- Front frame of a vacuum chamber; the chamber's door seals against it.
- Datum: centre of the opening. Behind the frame stand the edges of two 8 mm side walls, inner faces at ±178 mm, and of the 20 mm floor and roof plates, inner faces at ±231 mm. All joints must be vacuum-tight.
- The door, 386 × 502 mm, carries an O-ring of 5.33 mm cord on a 366 × 482 mm path with 22 mm corners. Its groove is 4.65 mm wide at the mouth.
- Clear opening at least 300 × 400 mm. Flakes of film are swept out over the lower edge.
- Beside the frame, the hinge arms start 196 mm left of centre and the door hook 195 mm right.
- Load: air on the shut door, 0.1013 × 366 × 482 = 17.9 kN.
- 1 × 10⁻⁶ mbar inside; no paint or zinc.
- 30 a year.

What matters most is an unbroken flat face under the O-ring. The frame is therefore laser-cut in one piece from 304L plate, with no joint across the seal. It is TIG-welded to the chamber, and only then is its front milled flat, because welding would pull it out of true.

- **386 × 502 mm outside:** the door's own size; it clears the hook by 2 mm and the hinge arms by 3 mm.
- **Opening 346 × 462 mm:** level with floor and roof, so there is no sill to sweep over. At the sides it leaves a 5 mm ledge inside the walls for the weld.
- **20 mm wide all round, inner corners 12 mm:** the O-ring runs along the middle, 10 mm from either edge, and the rounded corners keep it 10 mm from the opening there too.
- **Load path:** the seal line lies within 1 mm of the side walls' mid-planes and on those of floor and roof, so the door's 17.9 kN goes straight into the plates.

The frame is 15 mm thick when finished, as modelled. It is cut from 18 mm plate, which leaves 3 mm at the front for the milling after welding; from 15 mm plate it would end too thin, with the seal face too far back for the door.

The model, in build123d:

```python
"""Door flange."""

import math
from build123d import *

CH_H = 462
CH_PLATE = 20
CH_DOOR_W = 386
CH_DOOR_H = 502
CH_FLANGE_T = 15
FLANGE_OPENING = (CH_DOOR_W - 2 * CH_PLATE, CH_H, 12)
ADD, CUT = Mode.ADD, Mode.SUBTRACT


def span(size, middle=0):
    return middle - size / 2, middle + size / 2


def corners(w, h, x=0, y=0):
    return [(x + i * w / 2, y + j * h / 2) for i, j in ((-1, -1), (1, -1), (1, 1), (-1, 1))]


def rounded(w, h, r, x=0, y=0):
    return [(*p, r) for p in corners(w, h, x, y)]


def block(x, y, z, mode=ADD):
    with Locations((sum(x) / 2, sum(y) / 2, sum(z) / 2)):
        Box(abs(x[1] - x[0]), abs(y[1] - y[0]), abs(z[1] - z[0]), mode=mode)


def bent_line(points, radii, closed=False):
    """Straights through the points, each corner rounded to its radius."""
    points, knots = [Vector(*p) for p in points], []
    for k, (p, r) in enumerate(zip(points, radii)):
        if not r:
            knots.append((p, None, p))
            continue
        back, on = (points[k - 1] - p).normalized(), (points[(k + 1) % len(points)] - p).normalized()
        half = math.radians(back.get_angle(on)) / 2
        knots.append((p + back * (r / math.tan(half)), p + (back + on).normalized() * (r / math.sin(half) - r), p + on * (r / math.tan(half))))
    with BuildLine() as line:
        for k, (first, middle, last) in enumerate(knots):
            if middle is not None:
                ThreePointArc(first, middle, last)
            following = knots[(k + 1) % len(knots)][0]
            if (closed or k + 1 < len(knots)) and (following - last).length > 1e-6:
                Line(last, following)
    return line.wire()


def outline(points):
    """A face from corners (u, v) or (u, v, radius)."""
    return Face(bent_line([p[:2] for p in points], [p[2] if len(p) > 2 else 0 for p in points], closed=True))


def prism(points, a, b, plane=Plane.XY, mode=ADD):
    extrude(plane.offset(a) * outline(points), b - a, dir=plane.z_dir, mode=mode)


with BuildPart() as p:
    block(span(CH_DOOR_W), span(CH_DOOR_H), (-CH_FLANGE_T, 0))
    prism(rounded(*FLANGE_OPENING), -CH_FLANGE_T, 0, mode=CUT)

result = p.part
```
